This hood holds a racing quadcopter's camera and aerials and covers its top circuit board. Datum: the craft's centre, level with its post tops; nose toward -y.

- Posts, tapped M2: (±18, 0), (0, 18).
- Board: 20.8 mm square, up to z = 0.8. Its screws at (±8, ±8) reach z = 3.6.
- Camera: 14 x 14 mm, M2 threads in both sides, pivot along x at (0, -2, 18.1). It tilts 10 to 50° up and must stay put. The 11 mm lens looks forward; the cable plugs in behind.
- Antenna: soft 4.8 mm sleeve, centred at (0, 24, 12.6), pointing rearward, 4° up.
- Two receiver aerials, 1 mm thick, leave high on either side.
- A USB plug, 10.6 mm wide, enters under the nose up to z = 1.8.
- Propellers sweep 32.5 mm round (±37.1, ±37.1).

It must survive 1 m falls. We can't print rubbery plastics. 3,000 a year.

With rubbery plastics ruled out, PA12 sintered from powder is the tough choice. It needs no supports, so bent bores and inner lugs cost no extra work.

In plan the skirt is a diamond through the posts, whose sides stay 4.7 mm clear of the propellers. Inside, a 21.6 mm bay clears the board by 0.4 mm a side.

The hood's walls are 1.15 mm thick and 14.5 mm apart. Two raised pads narrow that to 14.1 mm at the pivot, so the side screws clamp the camera there and friction holds its angle. A 12.4 mm window frees the lens, and the open back gives access to the plug. Two lugs stop the camera when level.

Rigid nylon can't stretch round the antenna, so three ribs in a 5.2 mm collar bite 0.1 mm into its soft sleeve. The tail rises to the collar as a gusset. Stubs with bent bores lead the aerials out. The nose has a notch for the USB plug, 2.2 mm high and 11.5 mm wide at its roof.

The model, in build123d:

```python
"""Canopy."""

import math
from build123d import *

SCREW_HOLE = 2.1
LEAD_IN = 0.15
BOSS_AT = 18
FOOT_R, FOOT_T, FOOT_POCKET = 2.6, 2.2, 3.6
NOSE_FROM, NOSE_LIFT, NOSE_FLOOR = -11.5, 1.6, 1.2  # the floor of the empty screw pocket in the nose
USB_NOTCH, USB_NOTCH_FLARE = (11.5, 2.2), 3  # passes a USB Micro-B plug of the standard's full 10.6 x 8.5, which a stiff nose can't yield to
HOOD_W, HOOD_EDGE_R, SKIRT_EDGE_R = 16.8, 1.3, 0.6
HOOD_IN, PIVOT_PAD = 14.5, (6, 4, 0.2)  # the screws draw two coned pads against the camera, which clears the walls: root, face, height
FLANK = [(22, 4), (17, 4.5), (13.5, 5.2), (10.8, 6.5), (9, 9), (HOOD_W / 2, 13)]
BACK_LINE = [(-22, 4.9), (-19, 5.6), (-16, 7.2), (-14, 10.5), (-13, 15), (-12.3, 20), (-10.6, 24.2), (-7.5, 26.7), (-3.5, 27.4), (0.5, 27),
             (4.5, 25.8), (8.5, 23.8), (12, 21), (13.4, 17), (13.7, 11), (14.2, 6), (15, 3)]
ROOF_LINE = [(-11.6, 4), (-11.6, 11), (-11.4, 16), (-10.8, 20), (-9.4, 23.4), (-6.9, 25.4), (-3.5, 26.1), (0.3, 25.7), (4, 24.6), (7.8, 22.7), (10.9, 20.2),
             (12.1, 16.7), (12.4, 11), (12.4, 4)]
SKIRT_H, REAR_BAR_W = 4, 2.4
BAY_W, BAY_R, BAY_H, BAY_TOP = 21.6, 2.8, 2.6, 6.6  # room for the transmitter
SKIRT_WALL, NOSE_POCKET_H = 1.3, 3.6
WINDOW_W, WINDOW_SILL, WINDOW_TOP_Y, WINDOW_R = 12.4, 7.3, -0.5, 6
STOP_LUG, STOP_LUG_Z = (1.2, 3, 5.3), 21  # the camera rests on them when it looks level
HATCH_W, HATCH_TOP, HATCH_R = 13.4, 19.8, 3
SIDE_WINDOW, SIDE_WINDOW_TOP, SIDE_WINDOW_R = [(9.3, 6), (12.2, 5.2), (BOSS_AT, 1.7)], 8.8, 1.2
FIN_X, FIN_T, FIN_R = 5.7, 2, 1.1
FIN = [(6.3, 24.2), (13.3, 29.4), (15, 27.6), (13, 18), (11.7, 19.9), (8.2, 23.2)]
STUB_TIP, STUB_WAY, STUB_D, STUB_HOLE, STUB_L = (10.6, 6.5, 22.3), (1, 1.1, 1), 3.3, 1.6, 8  # for the receiver's aerials
STUB_KNEE, STUB_MOUTH = 1, (HOOD_IN / 2, 6.8, 20.4)  # so deep, the bore turns to come out behind the camera at any tilt
TAIL_W = 5.2
TAIL = [(15, 0), (24.5, 0), (27.6, 4), (27.6, 7), (25.6, 9.5), (25.6, 11), (22.4, 11), (21.6, 7.5), (15, SKIRT_H)]
COLLAR_AT, COLLAR_D, COLLAR_L, ANTENNA_RISE = (0, 24, 12.6), 7.6, 3.8, 4
COLLAR_BORE, COLLAR_RIBS, RIB_D, RIB_BITE = 5.2, 3, 1.2, 0.1  # ribs grip the antenna's soft sleeve, as a rigid collar can't stretch
ANTENNA_D = 4.8
PIVOT = (0, -2, 18.1)
CAMERA_FRONT = 2
ON_FLOOR = (Align.CENTER, Align.CENTER, Align.MIN)
HANGING = (Align.CENTER, Align.CENTER, Align.MAX)


def skirt_outline(inset=0):
    """The diamond through the four bosses."""
    corner = BOSS_AT + (FOOT_R - inset) * math.sqrt(2)
    with BuildSketch(mode=Mode.PRIVATE) as outline:
        Polygon((corner, 0), (0, corner), (-corner, 0), (0, -corner), align=None)
        fillet(outline.vertices(), FOOT_R - inset)
    return outline.sketch


def collar_place():
    """z runs along the antenna."""
    return Location(COLLAR_AT, (ANTENNA_RISE - 90, 0, 0))


POSTS = [(-BOSS_AT, 0), (BOSS_AT, 0), (0, BOSS_AT)]

top = 2 * PIVOT[2]
with BuildPart(mode=Mode.PRIVATE) as room:
    with BuildSketch(Plane.YZ):
        with BuildLine():
            Spline(*ROOF_LINE)
            Polyline(ROOF_LINE[-1], (ROOF_LINE[-1][0], 0), (ROOF_LINE[0][0], 0), ROOF_LINE[0])
        make_face()
    extrude(amount=HOOD_IN / 2, both=True)
    with BuildSketch():
        RectangleRounded(BAY_W, BAY_W, BAY_R)
    extrude(amount=BAY_H)
    with BuildSketch(Plane.XY.offset(BAY_H)):
        RectangleRounded(BAY_W, BAY_W, BAY_R)
    with BuildSketch(Plane.XY.offset(BAY_TOP)):
        RectangleRounded(HOOD_IN - 1, BAY_W, BAY_R)
    loft()
    with BuildSketch():
        add(skirt_outline(SKIRT_WALL))
        with Locations((0, -BOSS_AT)):
            Rectangle(HOOD_IN, BOSS_AT, mode=Mode.INTERSECT)
    extrude(amount=NOSE_POCKET_H)
with BuildPart(mode=Mode.PRIVATE) as rib:
    Cylinder(RIB_D / 2, COLLAR_L - 2 * LEAD_IN)
    chamfer(rib.edges().filter_by(GeomType.CIRCLE), RIB_BITE + 0.1)
with BuildPart() as canopy:
    # the body: what its side view, front view and plan have in common
    with BuildSketch(Plane.YZ):
        with BuildLine():
            Spline(*BACK_LINE)
            Polyline(BACK_LINE[-1], (BACK_LINE[-1][0], -1), (BACK_LINE[0][0], -1), BACK_LINE[0])
        make_face()
    extrude(amount=2 * BOSS_AT, both=True)
    with BuildSketch(Plane.XZ):
        with BuildLine():
            for side in (-1, 1):
                Spline(*[(side * x, z) for x, z in FLANK], tangents=((-side, 0.1), (0, 1)))
                Polyline((side * HOOD_W / 2, FLANK[-1][1]), (side * HOOD_W / 2, top), (0, top))
                Polyline((side * FLANK[0][0], FLANK[0][1]), (side * FLANK[0][0], -1), (0, -1))
        make_face()
    extrude(amount=2 * BOSS_AT, both=True, mode=Mode.INTERSECT)
    curved = canopy.edges().filter_by(GeomType.LINE, reverse=True)
    fillet(curved.filter_by(lambda e: e.bounding_box().max.Z > FLANK[-2][1] and abs(e.center().X) > HOOD_IN / 2), HOOD_EDGE_R)
    extrude(skirt_outline(), amount=top, dir=(0, 0, 1), mode=Mode.INTERSECT)
    skirt = canopy.faces().filter_by(lambda f: f.bounding_box().min.Z < 0.01 and abs(f.normal_at().Z) < 0.01)
    fillet(skirt.edges().filter_by(GeomType.LINE, reverse=True).filter_by(lambda e: e.bounding_box().min.Z > FOOT_T), SKIRT_EDGE_R)
    with BuildSketch():
        add(skirt_outline())
        with Locations((0, BOSS_AT)):
            Rectangle(BAY_W, BOSS_AT / 2, mode=Mode.INTERSECT)
    extrude(amount=SKIRT_H)
    with BuildSketch(Plane.YZ):
        Polygon((BACK_LINE[0][0], 0), (NOSE_FROM, 0), (BACK_LINE[0][0], NOSE_LIFT), align=None)
    extrude(amount=BOSS_AT, both=True, mode=Mode.SUBTRACT)
    # fins and aerial stubs
    for side in (-1, 1):
        with BuildSketch(Plane.YZ.offset(side * FIN_X)) as fin:
            Polygon(*FIN[::-1], align=None)
            fillet(fin.vertices().sort_by(Axis.Y)[-2:], FIN_R)
        extrude(amount=FIN_T / 2, both=True)
        tip, along, mouth = (Vector(side * x, y, z) for x, y, z in (STUB_TIP, STUB_WAY, STUB_MOUTH))
        knee = tip - along.normalized() * STUB_KNEE
        with BuildPart(mode=Mode.PRIVATE) as stub:
            with Locations(Plane(knee, z_dir=knee - mouth)):
                Cylinder(STUB_D / 2 - 0.1, STUB_L, align=HANGING)
            with Locations(Plane(tip, z_dir=along)):
                Cylinder(STUB_D / 2, STUB_L, align=HANGING)
            split(bisect_by=Plane(tip, z_dir=along), keep=Keep.BOTTOM)
        add(stub.part)
        with Locations(Plane(knee, z_dir=along)):
            Cylinder(STUB_HOLE / 2, 2 * STUB_KNEE, align=ON_FLOOR, mode=Mode.SUBTRACT)
            Sphere(STUB_HOLE / 2 + 0.05, mode=Mode.SUBTRACT)
        with Locations(Plane(knee, z_dir=knee - mouth)):
            Cylinder(STUB_HOLE / 2 - 0.05, STUB_L / 2, align=HANGING, mode=Mode.SUBTRACT)
    add(room.part, mode=Mode.SUBTRACT)
    with Locations((0, PIVOT[1] - CAMERA_FRONT, STOP_LUG_Z)), GridLocations(WINDOW_W + STOP_LUG[0] + 0.2, 0, 2, 1):
        Box(*STOP_LUG, align=(Align.CENTER, Align.MAX, Align.MIN))
    with Locations(*[Location((side * HOOD_IN / 2, *PIVOT[1:]), (0, -side * 90, 0)) for side in (-1, 1)]):
        Cone(PIVOT_PAD[0] / 2, PIVOT_PAD[1] / 2, PIVOT_PAD[2], align=ON_FLOOR)
    # the nose: a boss under its screw pocket, and the way for the USB plug
    with Locations((0, -BOSS_AT, USB_NOTCH[1])):
        Cylinder(FOOT_R - 0.1, NOSE_POCKET_H - USB_NOTCH[1], align=ON_FLOOR)
    with BuildSketch(Plane.XZ.offset(BAY_W / 2 - 1)):
        half, flared = USB_NOTCH[0] / 2, USB_NOTCH[0] / 2 + USB_NOTCH_FLARE
        Polygon((-flared, 0), (flared, 0), (half, USB_NOTCH[1]), (-half, USB_NOTCH[1]), align=None)
    extrude(amount=BOSS_AT, mode=Mode.SUBTRACT)
    # camera window, open back and side windows
    with BuildSketch(Plane.XZ.offset(WINDOW_W / 2 - WINDOW_TOP_Y)):
        with Locations((0, WINDOW_SILL)):
            RectangleRounded(WINDOW_W, top, WINDOW_R, align=(Align.CENTER, Align.MIN))
    extrude(amount=BOSS_AT, mode=Mode.SUBTRACT)
    with Locations((0, WINDOW_TOP_Y - WINDOW_W / 2, PIVOT[2])):
        Cylinder(WINDOW_W / 2, top, align=ON_FLOOR, mode=Mode.SUBTRACT)
    with BuildSketch(Plane.XZ.offset(-BAY_W / 2 + 1)) as hatch:
        with Locations((0, SKIRT_H)):
            Rectangle(HATCH_W, HATCH_TOP - SKIRT_H, align=(Align.CENTER, Align.MIN))
        fillet(hatch.vertices().group_by(Axis.Y)[-1], HATCH_R)
    extrude(amount=-BOSS_AT, mode=Mode.SUBTRACT)
    with BuildSketch():
        add(skirt_outline(REAR_BAR_W))
        with Locations((0, BOSS_AT - FOOT_R)):
            Rectangle(HATCH_W, BOSS_AT / 2, align=(Align.CENTER, Align.MAX), mode=Mode.INTERSECT)
    extrude(amount=SKIRT_H, mode=Mode.SUBTRACT)
    with BuildSketch(Plane.YZ):
        RectangleRounded(2 * SIDE_WINDOW[1][1], SIDE_WINDOW_TOP, SIDE_WINDOW_R, align=(Align.CENTER, Align.MIN))
    extrude(amount=BAY_W / 2 - 1, both=True, mode=Mode.SUBTRACT)
    with BuildSketch(Plane.XY.offset(FOOT_T)):
        Polygon(*[(x, -y) for x, y in SIDE_WINDOW], *SIDE_WINDOW[::-1], align=None)
        mirror(about=Plane.YZ)
    extrude(amount=FLANK[-1][1], mode=Mode.SUBTRACT)
    with BuildSketch():
        Polygon(*[(x, -y) for x, y in SIDE_WINDOW], *SIDE_WINDOW[::-1], align=None)
        mirror(about=Plane.YZ)
        Rectangle(2 * (BOSS_AT - FOOT_R), BAY_W, mode=Mode.INTERSECT)
    extrude(amount=FOOT_T, mode=Mode.SUBTRACT)
    # tail and antenna collar
    with BuildSketch(Plane.YZ) as tail:
        Polygon(*TAIL, align=None)
        fillet(tail.vertices().sort_by(Axis.X)[-2:], FOOT_R + 1)
    extrude(amount=TAIL_W / 2, both=True)
    with Locations(collar_place()):
        Cylinder(COLLAR_D / 2, COLLAR_L)
        Cylinder(COLLAR_BORE / 2, 2 * COLLAR_L, mode=Mode.SUBTRACT)
        with PolarLocations((ANTENNA_D + RIB_D) / 2 - RIB_BITE, COLLAR_RIBS, start_angle=90):
            add(rib.part)
    # screw holes
    with Locations(*[(x, y, FOOT_T) for x, y in POSTS], (0, -BOSS_AT, USB_NOTCH[1] + NOSE_FLOOR)):
        Cylinder(FOOT_POCKET / 2, BAY_TOP, align=ON_FLOOR, mode=Mode.SUBTRACT)
        Cylinder(SCREW_HOLE / 2 + 0.05, FOOT_T, align=HANGING, mode=Mode.SUBTRACT)
    with Locations(Location(PIVOT, (0, 90, 0))):
        Cylinder(SCREW_HOLE / 2 + 0.05, HOOD_W, mode=Mode.SUBTRACT)

result = canopy.part
```
